This part sits in the pump's inlet and carries the fixed magnets that centre the rotor's top. Gas must pass it freely. Depths are below the underside of the housing's lip.

- Stainless housing: 152 mm bore under a 147 mm lip. It is lowered over the finished rotor.
- Six magnet rings, 23 × 15 mm, from 13.7 to 28.7 mm. An M16 × 0.75 nut, 5 mm thick, lies on them and is turned from above by a pin on a 44 mm circle. Under them come a 2 mm spring, a 0.5 mm shim and a DIN 471 circlip, 15 × 1.
- Rotor: a 7.6 mm pin from lip level down to a shoulder at 34.5 mm. Its own magnets have a 24 mm bore.
- Safety bearing 8 × 16 × 5 mm, its top at lip level. Two M3 screws on a 22 mm circle hold its cap and run on into the nut.

The magnets push upward with an estimated 87 N. High vacuum, baked at 120 °C; 1,500 a year.

A post has to hang in the middle of the inlet without choking it. I turn rim, hub and post from one piece of aluminium 6061-T6, so they share an axis, then mill three windows.

The three arms are 6 mm wide and cover about 6.5% of the passage between hub and rim. They are 8 mm deep: 87 / 3 × 54.5 / (6 × 8² / 6) = 25 MPa from the magnets' push.

The rim is 152.1 mm, chilled and shrunk into the housing. In the bake aluminium grows more than steel, by 6e-6 × 100 × 152 = 0.09 mm, so the fit tightens. The magnets push the rim against the lip.

The 14.95 mm post carries the rings, with the nut's thread above and the circlip's groove below. Its 8.2 mm bore has a wide mouth and leaves the pin 0.3 mm all round. The magnets have 0.5 mm, so the pin is centred before they can touch.

The hub is 38 mm across, which leaves the nut's 44 mm circle open to the pin.

CAD program (build123d, mm):

```python
"""Spider."""

import math
from build123d import *

INLET_D = 152
LIP_D = 147
LIP_Z = 132
BASE_H = 78
CAP_CIRCLE = 22
CAP_ANGLE = 30
CAP_RELIEF_D, CAP_RELIEF = 12, 1
RINGS, RING_H, RING_SEAT_Z = 6, 2.5, 181  # like poles face each other
RING_OFFSET = 0.3  # the inner rings stand higher: they bear on their nut, and press the rotor on its ball bearing with 87 N cold and 36 N at 90 C
INNER_RING = (23, 15)
TIGHT = 0.1
SPIDER_T, SPIDER_HUB_D, ARM_W, ARM_ANGLE, WINDOW_R = 8, 38, 6, -60, 5
POST_L = 33.5
POST_THREAD = 16
POST_RELIEF = 1.3
POST_BORE, POST_MOUTH = 8.2, 1.5  # it centres the rotor's pin before the magnet rings meet
SAFETY_D = 16
SAFETY_W = 5
WASHER_H, SHIM_T, CLIP_T, CLIP_GROOVE = 2, 0.5, 1, 14.3  # DIN 471 15 x 1
SPIDER_Z = BASE_H + LIP_Z
INNER_Z = RING_SEAT_Z + RING_OFFSET
CLIP_Z = INNER_Z - WASHER_H - SHIM_T - CLIP_T
POST_THREAD_Z = INNER_Z + RINGS * RING_H + 0.5 - SPIDER_Z


def polar(radius, angle):
    return radius * math.cos(math.radians(angle)), radius * math.sin(math.radians(angle))


def section(*points):
    """Half the section of a round piece: (r, z), (r, z, chamfer) or (r, z, -fillet)."""
    with BuildSketch() as half:
        Polygon(*[p[:2] for p in points], align=None)
        for r, z, size in (p for p in points if len(p) > 2):
            (chamfer if size > 0 else fillet)(half.vertices().sort_by_distance((r, z, 0))[0], abs(size))
    return Plane.XZ * half.face()


CAP_SPOTS = [polar(CAP_CIRCLE / 2, CAP_ANGLE + 180 * i) for i in range(2)]


def spider_window():
    with BuildSketch() as window:
        Circle(LIP_D / 2)
        Circle(SPIDER_HUB_D / 2, mode=Mode.SUBTRACT)
        with PolarLocations(0, 3, ARM_ANGLE):
            Rectangle(LIP_D, ARM_W, align=(Align.MIN, Align.CENTER), mode=Mode.SUBTRACT)
        fillet(window.vertices(), WINDOW_R)
    return window.sketch


post, rim, clip = INNER_RING[1] / 2 - 0.025, (INLET_D + TIGHT) / 2, CLIP_Z - SPIDER_Z
with BuildPart() as spider:
    revolve(section((POST_BORE / 2, -POST_L, POST_MOUTH), (post, -POST_L, 0.3), (post, clip), (CLIP_GROOVE / 2, clip), (CLIP_GROOVE / 2, clip + 1.1), (post, clip + 1.1), (post, POST_THREAD_Z),
                    (POST_THREAD / 2, POST_THREAD_Z, 0.25), (POST_THREAD / 2, -SPIDER_T - POST_RELIEF), (post, -SPIDER_T - POST_RELIEF), (post, -SPIDER_T),
                    (rim, -SPIDER_T), (rim, 0, 0.6), (SAFETY_D / 2, 0, 0.3), (SAFETY_D / 2, -SAFETY_W),
                    (CAP_RELIEF_D / 2, -SAFETY_W), (CAP_RELIEF_D / 2, -SAFETY_W - CAP_RELIEF), (POST_BORE / 2, -SAFETY_W - CAP_RELIEF)), Axis.Z)
    extrude(spider_window(), -SPIDER_T, mode=Mode.SUBTRACT)
    with Locations(*CAP_SPOTS):
        Hole(1.5, SPIDER_T)

result = spider.part
```
